- Body of a 750 W servo motor; it holds the stator and front bearing and sheds about 85 W. 3,000 a year.
- Distances run back from the mounting face. There a gearbox takes an 80 mm square flange, a spigot 70 h7 x 3 and four M5 screws on a 90 mm circle, with their heads behind the flange.
- Stator: 74.09 mm across, 28 to 60 back; a 2 mm pin, 58.5 back and 9.3 off centre on the +x side, stops it turning. Peak 7.17 Nm.
- Bearing 42 x 12, 3.5 to 15.5 back, with a bore circlip; seal 32 x 5, flush with the spigot.
- Rear cover at 71.5: spigot 74 h7, eight M3 at (±21.5, 36) and each quarter turn.
- Cable outlet on +x: flat 39 from the axis, gasket 21 x 26 centred 59.5 back, its corners notched round four M2 at ±7.5 by ±10.5, lead hole 7 at 64.
- Dust, IP65.

The outline has to leave the corners free for screw heads and still carry eight rear screws. At 3,000 a year a die pays for that shape, so the housing is cast in A380 and turned only at its seats.

Behind a 10 mm flange the corners are scooped out. The lobes between them take the M3 threads, and are cored 24 mm deep from the front, where they are thickest. Behind the cores they are cast solid, about 9 mm thick, and may be porous: cut up first castings there and at the M3 holes before the die is passed. The outside has 0.6 degrees of draft, which leaves about 2.2 mm of wall at the rear flats, and 2 mm under the cable outlet. The outlet's four M2 holes run through the wall outside the gasket, so their screws must be set in threadlocker that seals, or water gets in.

The stator's bore is turned to 74.00, 0.09 mm under the stack. Aluminium outgrows steel by about 0.0007 mm a degree at this size, so the grip lasts to roughly 140 °C. The stack stops on a shoulder 28 mm back.

The bearing's boss runs on to 21.2 mm, which leaves 3.85 mm of metal behind the circlip groove.

CAD program (CadQuery, mm):

```python
"""Motor housing."""

from math import cos, radians, sin, tan
import cadquery as cq

LEAD = 0.5  # lead-in of seats and spigots
REGISTER = 0.015  # the middle of h7, taken off a spigot that centres a bearing, a gear or a standard flange
SEAT_FIT = 0.01  # interference of an outer ring; a bearing that is tight on both rings has C3 clearance
PITCH = {2: 0.4, 3: 0.5, 4: 0.7, 5: 0.8, 6: 1, 8: 1.25}
FRONT_BEARING = (20, 42, 12)
MOTOR_SEAL = (20, 32, 5)
FRONT_BORE_CLIP = (37.4, 44.5, 1.75)
CLIP_PLAY, CLIP_MARGIN = 0.1, 3.85  # DIN 472 asks for 3.8 of metal behind the groove
SPRING_PIN = 2
FRAME, FRAME_CORNER, FLANGE, FLANGE_ROUND = 80, 6, 10, 0.6
MOTOR_SPIGOT, SPIGOT_HEIGHT, MOTOR_BOLT_CIRCLE, MOTOR_BOLT_HOLE = 70, 3, 90, 6.5
LOBE, LOBE_ROUND, SCALLOP = 26.5, 2, 7  # half a lobe's width, its edge, the hollow between two lobes
HOUSING_LENGTH = 71.5
HOUSING_DRAFT = 0.6
STOCK = 0.5  # left on the machined faces of the die castings
REAR_INSET = HOUSING_LENGTH * tan(radians(HOUSING_DRAFT))
LOBE_SCREW = (21.5, 36)  # the eight M3 screws stand in two pinwheels
LOBE_THREAD, LOBE_DRILL = 9, 11.5
LOBE_CORE, CORE_PIN = (21, 35), (6.6, 5.2, 24)  # the lobes are cored from the flange's face: mouth, floor, depth
FRONT_BEARING_AT = -3.5  # its outer face
FRONT_CLIP_AT = FRONT_BEARING_AT - FRONT_BEARING[2]
BOSS_END = FRONT_CLIP_AT - FRONT_BORE_CLIP[2] - CLIP_PLAY - CLIP_MARGIN
STACK_AT = -28  # its front face
STATOR_D = 74
STATOR_NOTCH = (34.4, 9.3)
STATOR_PIN_AT = -58.5
OUTLET_AT, OUTLET_SEAT = -59.5, 39
OUTLET_LENGTH = 21
OUTLET_WIDTH = 26
OUTLET_SCREW = (7.5, 10.5)
WIRE_HOLE_AT = -64
WIRE_HOLE = 7


def polar(radius, angle):
    return radius * cos(radians(angle)), radius * sin(radians(angle))


def circle_of(diameter, count, start=0):
    return [polar(diameter / 2, start + k * 360 / count) for k in range(count)]


def pinwheel(x, y):
    return [(x, y), (-y, x), (-x, -y), (y, -x)]


MOTOR_BOLTS = circle_of(MOTOR_BOLT_CIRCLE, 4, 45)
CAP_SCREWS, SHIELD_SCREWS = pinwheel(*LOBE_SCREW), pinwheel(-LOBE_SCREW[0], LOBE_SCREW[1])
OUTLET_SCREWS = [(i * OUTLET_SCREW[0], j * OUTLET_SCREW[1]) for i, j in ((1, 1), (-1, 1), (-1, -1), (1, -1))]
HOUSING_ROOM = [(0, -73), (73.5, -73), (70.3, FRONT_BEARING_AT, -1.5), (51.6, FRONT_BEARING_AT, -1.5), (50, BOSS_END, -1.5), (41.2, BOSS_END),
                (39.6, FRONT_BEARING_AT - STOCK, -0.8), (27.4, FRONT_BEARING_AT - STOCK), (27, -1.5), (30.4, -1.5), (31.2, 4), (0, 4)]
HOUSING_RELIEF = [(39.4, 4), (40.4, 0, -1), (62.6, 0, -1), (63.6, 4)]
HOUSING_FRONT = [(MOTOR_SEAL[1], SPIGOT_HEIGHT, LEAD), (MOTOR_SEAL[1], SPIGOT_HEIGHT - MOTOR_SEAL[2]), (29, SPIGOT_HEIGHT - MOTOR_SEAL[2]), (29, FRONT_BEARING_AT - 1)]
STATOR_SEAT = [(STATOR_D, -HOUSING_LENGTH, LEAD), (STATOR_D, STACK_AT), (70.4, STACK_AT)]
FRONT_SEAT = [(FRONT_BEARING[1] - SEAT_FIT, BOSS_END, LEAD), (FRONT_BEARING[1] - SEAT_FIT, FRONT_BEARING_AT), (37, FRONT_BEARING_AT), (37, FRONT_BEARING_AT + 0.5), (27, FRONT_BEARING_AT + 0.5)]
HOUSING_GROOVES = [(FRONT_BORE_CLIP[1], FRONT_BEARING[1], FRONT_CLIP_AT - FRONT_BORE_CLIP[2] - CLIP_PLAY, FRONT_CLIP_AT), (STATOR_D + 0.5, STATOR_D, STACK_AT - 1.6, STACK_AT)]


def half_section(outline):
    """The face in XZ that a turned outline encloses."""
    points = [(d / 2, z) for d, z, *_ in outline]
    section = cq.Sketch().polygon([*points, points[0]])
    for d, z, corner in (p for p in outline if len(p) == 3):
        section.vertices(cq.selectors.NearestToPointSelector((d / 2, z, 0)))
        section = section.chamfer(corner) if corner > 0 else section.fillet(-corner)
        section.reset()
    return cq.Workplane("XZ").placeSketch(section)


def bore_section(outline):
    """What a bore takes away, from its mouth, the first point, inward."""
    (d, z, corner), last = outline[0], outline[-1]
    way = 1 if last[1] > z else -1
    mouth = [(d + 2 * corner, z), (d, z + way * corner)]
    return half_section([(0, z), *mouth, *outline[1:], (0, last[1])])


def ring_section(inside, outside, z0, z1):
    return half_section([(inside, z0), (outside, z0), (outside, z1), (inside, z1)])


def hole_section(d, depth, thread, length, z=0, way=-1):
    """A drilled hole with its 140 degree point; a thread is drawn at its major diameter."""
    mouth = [(thread, 0), (thread, length), (d, length)]
    return half_section([(p, z + way * q) for p, q in [(0, 0), *mouth, (d, depth), (0, depth + d / 2 * tan(radians(20)))]])


def tapped(thread, length, depth, z=0, way=-1):
    """A blind tapped hole, as a tool to place."""
    return hole_section(thread - PITCH[thread], depth, thread, length, z, way).revolve()


def placed(tool, points):
    return cq.Workplane("XY").pushPoints(points).eachpoint(lambda loc: tool.moved(loc))


def lobed(inset):
    """The motor's outline: a square with its corners scooped out for the flange screws."""
    side, lobe = FRAME / 2 - inset, LOBE - inset
    quarters = zip(pinwheel(side, -lobe), pinwheel(side, lobe), pinwheel(lobe, lobe))
    points = [p for quarter in quarters for p in quarter]
    hollows = cq.selectors.BoxSelector((-lobe - 1, -lobe - 1, -1), (lobe + 1, lobe + 1, 1))
    return (
        cq.Sketch()
        .polygon([*points, points[0]])
        .vertices(hollows)
        .fillet(SCALLOP + inset)
        .reset()
        .vertices(">X or <X or >Y or <Y")
        .fillet(LOBE_ROUND + REAR_INSET - inset)
        .reset()
    )


def squared(inset):
    return cq.Sketch().rect(FRAME - 2 * inset, FRAME - 2 * inset).vertices().fillet(FRAME_CORNER - inset).reset()


def drafted(outline, z0, z1, draft):
    """An outline that narrows toward -z."""
    sections = [outline(-z * tan(radians(draft))).moved(cq.Location((0, 0, z))) for z in (z0, z1)]
    return cq.Workplane("XY").placeSketch(*sections).loft(ruled=True)


def lobe_cores():
    mouth, floor, depth = CORE_PIN
    core = cq.Solid.makeCone(floor / 2, mouth / 2, depth + 1, pnt=cq.Vector(0, 0, -depth))
    return placed(core, [p for side in (-1, 1) for p in pinwheel(side * LOBE_CORE[0], LOBE_CORE[1])])


def housing_casting():
    """The housing as the die leaves it."""
    spigot = [(0, 0), (MOTOR_SPIGOT - REGISTER, 0), (MOTOR_SPIGOT - REGISTER, SPIGOT_HEIGHT, LEAD), (0, SPIGOT_HEIGHT)]
    return (
        drafted(squared, 0, -FLANGE, HOUSING_DRAFT)
        .faces("<Z")
        .edges()
        .fillet(FLANGE_ROUND)
        .union(drafted(lobed, 1 - FLANGE, -HOUSING_LENGTH, HOUSING_DRAFT))
        .union(half_section(spigot).revolve())
        .cut(half_section(HOUSING_ROOM).revolve())
        .cut(half_section(HOUSING_RELIEF).revolve())
        .cut(lobe_cores())
    )


lobe_hole = tapped(3, LOBE_THREAD, LOBE_DRILL, -HOUSING_LENGTH, 1)
housing = housing_casting()
for outline in (HOUSING_FRONT, STATOR_SEAT, FRONT_SEAT):
    housing = housing.cut(bore_section(outline).revolve())
for floor, mouth, z0, z1 in HOUSING_GROOVES:
    housing = housing.cut(ring_section(mouth - 1, floor, z0, z1).revolve())
housing = housing.cut(cq.Workplane("XY").pushPoints(MOTOR_BOLTS).circle(MOTOR_BOLT_HOLE / 2).extrude(-FLANGE - 1))
housing = housing.cut(placed(lobe_hole.val(), [*CAP_SCREWS, *SHIELD_SCREWS]))

seat = cq.Plane(origin=(OUTLET_SEAT, 0, OUTLET_AT), xDir=(0, 0, 1), normal=(1, 0, 0))
# a flat for the outlet's gasket, open to the rear
flat = cq.Workplane(seat).center(-5, 0).rect(OUTLET_LENGTH + 12, OUTLET_WIDTH + 2).extrude(2).edges("|X").fillet(3.2)
outlet_holes = (
    cq.Workplane(seat)
    .pushPoints([(WIRE_HOLE_AT - OUTLET_AT, 0)])
    .circle(WIRE_HOLE / 2)
    .pushPoints(OUTLET_SCREWS)
    .circle(1)
    .pushPoints([(STATOR_PIN_AT - OUTLET_AT, -STATOR_NOTCH[1])])
    .circle(SPRING_PIN / 2)
    .extrude(-5)
)
housing = housing.cut(flat).cut(outlet_holes)

result = housing
```
